A camera head of about 3 kg tilts on one side only. This upright carries its tilt drive. Datum: midway between the two foot screws; the head looks forward.

- Foot: bolts sideways to an arm's end face, 32 mm long and 20 mm high, with M6 threads 8 mm fore and aft.
- Tilt axis: 19.3 mm behind and 122.9 mm above.
- On the head's side, a 60 × 42 mm bearing block, its corners rounded to 4 mm, centred 11 mm behind the axis. On the other side, a gearmotor with a 13 mm boss. Four M4 screws join them through this part, 13 mm ahead of the axis and 35 mm behind it, 15 mm above and below.
- The motor's shaft stands 15 mm proud and must enter the block by 10 mm or more.
- A driver, 10 mm across, must pass 2.8 mm behind and 73.7 mm above the datum.
- The head's weight acts 103 mm to the side.
- 20 a year, outdoors.

Two needs conflict. The shaft allows at most 5 mm between motor and block, but the column should be stiff, or the picture shakes. I mill it from 10 mm 6061-T6 plate and sink a pocket for the block, which leaves a 4 mm floor. The shaft then enters the block by 11 mm.

The pocket is 61 × 43 mm, half a millimetre clear all round, and a 5 mm rim at full thickness stiffens the thin floor. The floor has a 14 mm hole for the boss and four 4.5 mm screw holes.

The column is 32 mm wide, as long as the arm's end face. The head's 30 N at 103 mm bends it with 3.1 Nm. Over 32 × 10² / 6 = 533 mm³ that is about 6 MPa, so stiffness rather than strength sets the thickness. Above the foot the column leans back and widens into the head with large radii. An 11 mm hole passes the driver.

CAD program (build123d, mm):

```python
"""Tilt standard. The tilt block sits in a pocket of its head, and the gearmotor behind the pocket's floor.
It is drawn lying down: x points forward, y up and z toward the camera head. The brief's datum is at x = -46, y = 34.5."""

from build123d import *

def raised(angle):
    return Rot(0, -angle, 0)


def point(frame, x=0, y=0, z=0):
    return (frame * Pos(x, y, z)).position


SIDES = (-1, 1)  # back and front, or low and high
CLEAR = {3: 3.4, 4: 4.5, 5: 5.5, 6: 6.6, 8: 9, 10: 11}  # ISO 273 medium holes
KINK_X = 210
KINK_Z = 335
DECK_FALL = 3
DECK = Pos(KINK_X, 0, KINK_Z) * raised(-DECK_FALL)
SHOULDER_X, SHOULDER_Z, LINK_L, LINK_ANGLE = -603, 50, 710, 62
LOWER = Pos(point(DECK, SHOULDER_X, 0, SHOULDER_Z)) * raised(LINK_ANGLE)
BOOM_ANGLE = 5
BOOM_D = 40
PLATFORM_T = 4
PIVOT_TUBE_D = 35
PLATFORM_Z = -BOOM_D / 2 - PLATFORM_T
ELBOW_Z = PLATFORM_Z - PIVOT_TUBE_D / 2
BOOM = Pos(point(LOWER, LINK_L)) * raised(BOOM_ANGLE) * Pos(0, 0, -ELBOW_Z)
PAN_X, PAN_Y, HEAD_Z, HEAD_DIP = 40, 95, 37, 11.5
PAN = BOOM * Pos(PAN_X, PAN_Y, 0)
HEAD = PAN * Pos(0, 0, HEAD_Z) * raised(-HEAD_DIP)
WORM_L = 58
WORM_W = 40
WORM_END = 18
WORM_BOSS_HOLE = 14
WORM_HOLES = [(x, y) for x in (-13, 35) for y in (-15, 15)]
YOKE_Z = 22
PAN_BEAM_H = 25
YOKE_BOLT_Z = YOKE_Z + PAN_BEAM_H / 2
YOKE_ARM_T = 20
STANDARD_T, STANDARD_ENDS, STANDARD_KNEE, STANDARD_RIM, STANDARD_WALL, STANDARD_SCREWS_X = 10, (-62, -30), 92, 5, 4, (-54, -38)
TILT_X = -88
TILT_Z = 105
TILT_AT = point(PAN.inverse() * HEAD, TILT_X, 0, TILT_Z)
HOOD_SCREWS_X, HOOD_SCREW_Z = (-230, -146, -62), 60
DOWN = (Align.CENTER, Align.CENTER, Align.MAX)


def drilled(d, depth):
    Cylinder(d / 2, depth, align=DOWN, mode=Mode.SUBTRACT)


def outline(corners, plane=Plane.XY):
    """A face through corners (x, y) or rounded corners (x, y, radius)."""
    if sum(a[0] * b[1] - a[1] * b[0] for a, b in zip(corners, corners[1:] + corners[:1])) < 0:
        corners = corners[::-1]
    with BuildSketch(plane, mode=Mode.PRIVATE) as face:
        Polygon(*[c[:2] for c in corners], align=None)
        for c in corners:
            if len(c) == 3:
                fillet(face.vertices().sort_by_distance((c[0], c[1], 0))[0], c[2])
    return face.sketch


(tail, nose), foot, seat = STANDARD_ENDS, YOKE_BOLT_Z - YOKE_ARM_T / 2, Pos(TILT_AT.X, TILT_AT.Z, STANDARD_WALL) * Rot(0, 0, 180)
middle, length, width = seat * Pos(WORM_L / 2 - WORM_END, 0), WORM_L + 3, WORM_W + 3
back, front = [middle.position.X + s * (length / 2 + STANDARD_RIM) for s in SIDES]
low, high = [TILT_AT.Z + s * (width / 2 + STANDARD_RIM) for s in SIDES]
with BuildPart() as standard:
    extrude(outline([(tail, foot, 2), (nose, foot, 2), (nose, low, 40), (front, high, 8), (back, high, 8), (back, low, 8), (tail, STANDARD_KNEE, 20)]), STANDARD_T)
    with BuildSketch(Plane(middle)):
        RectangleRounded(length, width, 4.5)
    extrude(amount=STANDARD_T, mode=Mode.SUBTRACT)
    with Locations(seat):
        drilled(WORM_BOSS_HOLE, STANDARD_WALL)
        with Locations(*WORM_HOLES):
            drilled(CLEAR[4], STANDARD_WALL)
    with Locations(*[(x, YOKE_BOLT_Z) for x in STANDARD_SCREWS_X]):
        Hole(CLEAR[6] / 2)
    screw = point(PAN.inverse() * HEAD, HOOD_SCREWS_X[-1], 0, HOOD_SCREW_Z)
    with Locations((screw.X, screw.Z)):
        Hole(CLEAR[10] / 2)  # passes the driver  # passes the driver

result = standard.part
```
